Deck and only frame of a small two-wheel classroom robot. Positions run from the centre-line point midway between the wheels.
- Two gearmotors lie flat on top; each holder's M3 screws sit 13.25 mm ahead and behind, 41.5 mm out.
- Tyres: inner faces 49.6 mm out, radius 21.5 mm.
- Ball caster underneath: two M3 screws 88.5 mm ahead, 19.5 mm each side; flange 31.6 mm across.
- Micro servo from above: body 22.5 x 12.2 mm, crosswise, its middle 113 mm ahead and 5 mm aside; M2 tab holes 28 mm apart; lead at one end.
- Motor leads pass down between the motors and the caster.
- At least 25 further M3 fixing points, in a pattern that may change yearly.
- Load: 200 g, centred 53.5 mm ahead. Bare circuit boards must not short on it.
- At most 65 g, within 200 x 150 mm.
- 2,000 a year.

A hole pattern that changes yearly argues against a mould, so I laser cut the deck from flat sheet. Aluminium would short the boards; cast acrylic does not, and at 3 mm the deck weighs about 52 g.

The load gives at most 1.96 N x 88.5/4 = 43 N mm. The weakest section, across the cable slot and three holes, keeps 73 mm of width, so the stress is only 0.4 MPa.

The straight sides are 95 mm apart, which leaves 2.1 mm to each tyre. Ahead of them the outline flares to two barbs, with tips rounded to 3 mm. Each barb is a 49-degree point, and a radius of 0.4 mm would leave it too sharp for a classroom; rounded to 3 mm, it stands 13.6 mm out from the side. The 43 M3 holes are 3.2 mm; beyond those for the motors and caster, 29 points can be used at once. There is no spare hole at x 54.5, y 22.5 in the program: it would leave only 0.4 mm of acrylic to a caster screw's hole, which would melt through or crack, and the caster would cover it anyway. The servo window is 23 x 13 mm. A 2.5 mm notch at one end passes the lead and then takes one tab screw; a 2.2 mm hole takes the other. The cable slot has 4 mm corners. The holes are cut first and the outline last, while the sheet still holds the part in place.

CAD program (FreeCAD, mm):

```python
"""Base plate: x runs back from the nose tip, y from the centre line, z up from the underside. The point midway between the wheels is at x = AXLE_X, y = 0."""

import FreeCAD as App
import Part
from FreeCAD import Vector
from math import cos, radians, sin

PLATE_L, PLATE_W, PLATE_T = 175, 95, 3
NOSE_R, NOSE_ANGLE = 60, 24
BARB_X, BARB_SPAN, BARB_R = 35, 130, 3  # the span is to the points, before they are rounded for pupils' hands
TAIL_X = 159
SLOT_X, SLOT_L, SLOT_W, SLOT_R = 101.5, 32.5, 12.4, 4
WINDOW_X, WINDOW_Y = 28, 5  # the servo window's middle, set aside so that the servo's shaft comes to the centre line
WINDOW_L, WINDOW_W = 23, 13  # for an SG90 micro servo set crosswise ahead of the caster
TAB_PITCH, TAB_HOLE_D = 28, 2.2  # SG90 tabs, 2 x M2 with nuts: one in a hole, one in the notch
LEAD_NOTCH_W, LEAD_NOTCH_END = 2.5, -13  # the servo's lead passes through this notch as the servo goes in
OPENING_END, OPENING_L, OPENING_W = 49.5, 8.5, 13  # the caster closes this opening from below
HOLE_D = 3.2  # clearance for M3
AXLE_X, CLAMP_Y, CLAMP_PITCH = 141, 41.5, 26.5
CASTER_X, CASTER_PITCH = 52.5, 39  # behind the servo window, over three spare holes
PAIRED_HOLES = [(14.5, 19.5), (16, 32.5), (34.5, 31), (58.5, 11.5), (87, 11.5), (162, 17), (168, 18.5),
                (130.5, 18.5)]
SINGLE_HOLES = [(39, 41.5), (44, 44), (88, 44), (54.5, 42), (67.5, 42), (67.5, 22.5), (69, 10),
                (86, 19.5), (84, 17.5), (111, 19.5), (111, 17.5), (118, 28.5), (117, 9), (140, 0), (153, 0),
                (23, -15), (44, -19), (58, -19), (69.5, -31.5), (118, -34), (135.5, -18)]
CLAMP_HOLES = [(AXLE_X + i * CLAMP_PITCH / 2, j * CLAMP_Y) for j in (-1, 1) for i in (-1, 1)]
CASTER_HOLES = [(CASTER_X, j * CASTER_PITCH / 2) for j in (-1, 1)]
HOLES = CLAMP_HOLES + CASTER_HOLES + SINGLE_HOLES + [(x, j * y) for x, y in PAIRED_HOLES for j in (-1, 1)]


def tangent_arc(start, end, tangent):
    """Arc from start to end that leaves start along the unit vector tangent."""
    chord = end - start
    direction = chord / chord.Length
    middle = start + (tangent + direction) * (chord.Length / 2 / (1 + tangent.dot(direction)))
    return Part.Arc(start, middle, end).toShape()


blend_x, blend_y = NOSE_R * (1 - cos(radians(NOSE_ANGLE))), NOSE_R * sin(radians(NOSE_ANGLE))
nose = Part.Arc(Vector(blend_x, -blend_y, 0), Vector(0, 0, 0), Vector(blend_x, blend_y, 0)).toShape()
sides = []  # each runs from the nose to the tail
for side in (-1, 1):
    blend = Vector(blend_x, side * blend_y, 0)
    barb = Vector(BARB_X, side * BARB_SPAN / 2, 0)
    corner = Vector(BARB_X, side * PLATE_W / 2, 0)
    tail_end = Vector(TAIL_X, side * PLATE_W / 2, 0)
    sides.append([
        tangent_arc(blend, barb, Vector(sin(radians(NOSE_ANGLE)), side * cos(radians(NOSE_ANGLE)), 0)),
        Part.LineSegment(barb, corner).toShape(),
        Part.LineSegment(corner, tail_end).toShape(),
    ])
tail = Part.Arc(Vector(TAIL_X, PLATE_W / 2, 0), Vector(PLATE_L, 0, 0), Vector(TAIL_X, -PLATE_W / 2, 0)).toShape()
outline = Part.Wire([nose] + sides[1] + [tail] + sides[0][::-1])
plate = Part.Face(outline).extrude(Vector(0, 0, PLATE_T))
plate = plate.makeFillet(BARB_R, [e for e in plate.Edges if abs(e.CenterOfMass.y) > BARB_SPAN / 2 - 0.01])

# Cable slot, servo window with its notch and tab hole, the opening behind it, and mounting holes
slot = Part.makeBox(SLOT_L, SLOT_W, PLATE_T, Vector(SLOT_X, -SLOT_W / 2, 0))
slot = slot.makeFillet(SLOT_R, [e for e in slot.Edges if e.BoundBox.ZLength > PLATE_T / 2])
window = Part.makeBox(WINDOW_W, WINDOW_L, PLATE_T, Vector(WINDOW_X - WINDOW_W / 2, WINDOW_Y - WINDOW_L / 2, 0))
notch = Part.makeBox(LEAD_NOTCH_W, WINDOW_Y - LEAD_NOTCH_END, PLATE_T,
                     Vector(WINDOW_X - LEAD_NOTCH_W / 2, LEAD_NOTCH_END, 0))
tab_hole = Part.makeCylinder(TAB_HOLE_D / 2, PLATE_T, Vector(WINDOW_X, WINDOW_Y + TAB_PITCH / 2, 0))
opening = Part.makeBox(OPENING_L, OPENING_W, PLATE_T, Vector(OPENING_END - OPENING_L, -OPENING_W / 2, 0))
holes = [Part.makeCylinder(HOLE_D / 2, PLATE_T, Vector(x, y, 0)) for x, y in HOLES]
plate = plate.cut([slot, window, notch, tab_hole, opening] + holes)

result = plate.removeSplitter()
Part.show(result)
```
